A pair of these arms connects a hand-pressed crossbar to the shaft that pulls a 96-channel pipetting head onto its tips. Taking the shaft's axis as datum, with the lever at rest, the shaft offers an 8 mm square, flats level and upright, that reaches 7.7 mm into the arm; a washer clamps the arm endwise. The crossbar's end face is 22 x 8 mm, its front edge 152 mm ahead of the axis and 46.5 mm below, sloping down 20° toward the rear. It has M4 threads on its centreline, 5 and 17 mm from that front edge. The worst push is 100 N at 260 mm from the axis, shared by both arms. With the head at its lowest, a frame's corner behind and below comes within 18 mm of the axis. Yearly quantity: 600.

Each arm takes 50 N at 260 mm, or 13 N m at the shaft. The arm is flat, so I laser-cut it from 8 mm 6061-T6 plate. That is 0.3 mm more than the square's reach, so the washer clamps the arm and not the shaft's end.

The web is 14 mm deep. Just outside the hub it sees about 47 MPa, well within the alloy's strength, and 8 mm fillets ease the change of section. The hub's radius of 9.5 mm leaves at least 8 mm to the frame's corner.

The square hole is broached after cutting, because its flats carry the torque, at roughly 75 MPa toward the corners.

At the far end a pad of 26 x 12 mm, tilted with the crossbar, covers the bar's end by 2 mm all round. Two drilled 4.5 mm holes take the M4 screws; with two of them the bar cannot turn on the arm. The surface is anodised.

The model, in OpenSCAD:

```openscad
// Lever arm.

$fn = 96;

SQUARE = 8;
ARM_T = 8;
BAR = [-152, -46.5];
BAR_TILT = 20;
BAR_D = 22;
BAR_HOLES = [5, 17];
CLEARANCE = 4.5;  // M4

HEAD_R = 9.5;
HEAD_FILLET = 8;
ARM_W = 14;
BAR_W = 12;
BAR_CORNER = 2;
BAR_FILLET = 5;
eps = 0.01;

// the arm runs from the origin to the root, at the bar's second hole
root = BAR + BAR_HOLES[1] * [cos(BAR_TILT), -sin(BAR_TILT)];
arm_angle = atan2(root.y, root.x);

module at_bar() {
    translate(BAR) rotate(-BAR_TILT) children();
}

// inner fillet of radius r about c, backed by the points inside the body
module web(c, r, backing) {
    difference() {
        polygon(concat([c], backing));
        translate(c) circle(r);
    }
}

module arm() {
    // centre of the fillet between the head and the arm's side
    y = ARM_W / 2 + HEAD_FILLET;
    x = sqrt(pow(HEAD_R + HEAD_FILLET, 2) - y * y);

    circle(HEAD_R);
    rotate(arm_angle) {
        hull() {
            circle(d = ARM_W);
            translate([norm(root), 0]) circle(d = ARM_W);
        }
        for (m = [0, 1])
            mirror([0, m])
                web([x, y], HEAD_FILLET, [[0, 0], [x, 0]]);
    }
}

module bar() {
    // centre of the fillet between the bar's upper side and the arm
    a = atan2(-root.y, -root.x) + BAR_TILT;
    reach = ARM_W / 2 + BAR_FILLET;
    v = BAR_W / 2 + BAR_FILLET;
    t = (v - reach * cos(a)) / sin(a);
    u = BAR_HOLES[1] - reach * sin(a) + t * cos(a);

    translate([BAR_D / 2, 0])
        offset(r = BAR_CORNER)
            square([BAR_D + 4 - 2 * BAR_CORNER, BAR_W - 2 * BAR_CORNER], center = true);
    web([u, v], BAR_FILLET, [
        [u, 0],
        [BAR_HOLES[1], 0],
        [BAR_HOLES[1] + t * cos(a), t * sin(a)]
    ]);
}

difference() {
    linear_extrude(ARM_T)
        difference() {
            union() {
                arm();
                at_bar() bar();
            }
            square(SQUARE, center = true);
        }
    at_bar()
        for (u = BAR_HOLES)
            translate([u, 0, -eps])
                cylinder(d = CLEARANCE, h = ARM_T + 2 * eps);
}
```
